A removable lid is wanted for the hood of a laser cutter's carriage, giving access to a rack drive and letting cables be laid in with their plugs on. Measured from the middle of the hood's upper rear edge, the opening is 210 mm wide and runs 219 mm down the back and 160 mm forward over the top; M4 nuts sit in the back 115 mm to each side, 57 and 167 mm down, a grommet of 64 x 38 mm lies on the top with its centre 162 mm forward, and the rubber trim of a line hole covers the back's left corner from 76 mm outward and from 202.5 mm down. Metal dust and sparks settle on it, the carriage can be stopped at 35.5 m/s², and 200 a year are needed.

An opening that runs over an edge asks for a lid with the same fold. I use one L of 1.5 mm DC01, 250 mm wide, laser-cut, bent once and powder coated.

It laps the opening by 20 mm at each side, 10 mm at the bottom and 8 mm at the front, against dust. The side laps also hold the screws: four 4.5 mm holes in the back leg. The top leg needs none, since it rests on the hood along its sides and front. At about 1.1 kg the hatch pulls with about 40 N in the hardest stop, or 10 N a screw.

Two notches let it close against the line openings. One, 66 mm wide, is cut into the front edge round the grommet; the other takes 50 x 27.5 mm off the lower left corner. Both clear the rubber by 1 mm. With the hatch off, both line openings are open toward the large one: plugs pass through that, and their cables are laid in from the side. Long edges are broken 0.3 mm.

CAD program (FreeCAD, mm):

```python
"""Hood hatch. Seen from behind, x runs to the right, y forward and z up; the middle of the hood's upper rear edge lies at (0, -172, 327)."""

import math
import FreeCAD as App
import Part
from FreeCAD import Vector

FRONT = Vector(0, 1, 0)
REAR = Vector(0, -1, 0)
CLEARANCE = {2: 2.4, 3: 3.4, 4: 4.5, 5: 5.5, 6: 6.6, 8: 9, 10: 11}


def spaced(count, pitch, middle=0):
    return [middle + pitch * (k - (count - 1) / 2) for k in range(count)]


THIN = 1.5
EDGE_BREAK = 0.3  # on cut edges that a hand meets
FINGER_GAP = 25
HOOD_W = 260
HOOD_Y0 = -172
HOOD_Z1 = 327
HOOD_HOLE_X = -80
HOOD_HOLE_Z = 100.5
HOOD_HOLE_H = 40
HATCH_W = 210
HATCH_LAP = 20
HATCH_Z = 108
HATCH_Y = -12
HATCH_SCREW_D = 4
HATCH_SCREW_LENGTH = 8
HATCH_SCREWS = [Vector(x, HOOD_Y0 - THIN, z) for x in spaced(2, HATCH_W + HATCH_LAP) for z in (160, 270)]
RIB_Y = 157
Z_BLOCK_H = 28
SLIDE_Y = RIB_Y + Z_BLOCK_H
SLIDE_T = 15
HEAD_W = 90
HEAD_Y = SLIDE_Y + SLIDE_T + HEAD_W / 2
Z_CHAIN_SPAN = 250
HOOD_TOP_SLOT_W = 56
HOOD_TOP_SLOT_H = 30
HOOD_TOP_SLOT_Y = HEAD_Y - Z_CHAIN_SPAN - 5


def folded(x, y_end, z_end, t):
    """The section at x of a sheet of thickness t that is bent between the back and the top of the hood."""
    y, z = HOOD_Y0 + t, HOOD_Z1 - t  # centre of the bend
    inside, outside = t, 2 * t
    c = math.sqrt(0.5)

    def bend(r):
        return Part.Arc(Vector(x, y - r, z), Vector(x, y - r * c, z + r * c), Vector(x, y, z + r)).toShape()

    def line(a, b):
        return Part.makeLine(Vector(x, *a), Vector(x, *b))

    edges = [
        line((y - outside, z_end), (y - outside, z)),
        bend(outside),
        line((y, z + outside), (y_end, z + outside)),
        line((y_end, z + outside), (y_end, z + inside)),
        line((y_end, z + inside), (y, z + inside)),
        bend(inside),
        line((y - inside, z), (y - inside, z_end)),
        line((y - inside, z_end), (y - outside, z_end)),
    ]
    return Part.Face(Part.Wire(edges))


def rounded(plate, radius):
    """Rounds the corners of a plate as thick as the sheet."""
    return plate.makeFillet(radius, [e for e in plate.Edges if abs(e.Length - THIN) < 0.001])


width = HATCH_W + 2 * HATCH_LAP
hatch = folded(-width / 2, HATCH_Y + 8, HATCH_Z - 10, THIN).extrude(Vector(width, 0, 0))

# Opening around the slot in the hood's top
w, h = HOOD_TOP_SLOT_W + 10, HOOD_TOP_SLOT_H + 10
top_slot = rounded(Part.makeBox(w, h, THIN, Vector(-w / 2, HOOD_TOP_SLOT_Y - h / 2, HOOD_Z1)), 4)

# Notch around the hole in the hood's back
back_notch = rounded(
    Part.makeBox(
        HOOD_HOLE_X + 5 + HOOD_W, THIN, HOOD_HOLE_Z + HOOD_HOLE_H / 2 + 5, Vector(-HOOD_W, HOOD_Y0 - THIN, 0)
    ),
    2,
)

# Clearance holes, drilled from a little outside the sheet
holes = [
    Part.makeCylinder(CLEARANCE[HATCH_SCREW_D] / 2, HATCH_SCREW_LENGTH + 1, point + REAR, FRONT)
    for point in HATCH_SCREWS
]

hatch = hatch.cut([top_slot, back_notch] + holes).removeSplitter()

# Chamfer the long cut edges on both sides; only the bend lines run over the full width
cut_edges = [e for e in hatch.Edges if e.Length > FINGER_GAP and abs(e.Length - width) > 0.01]
hatch = hatch.makeChamfer(EDGE_BREAK, cut_edges)

result = hatch
Part.show(result)
```
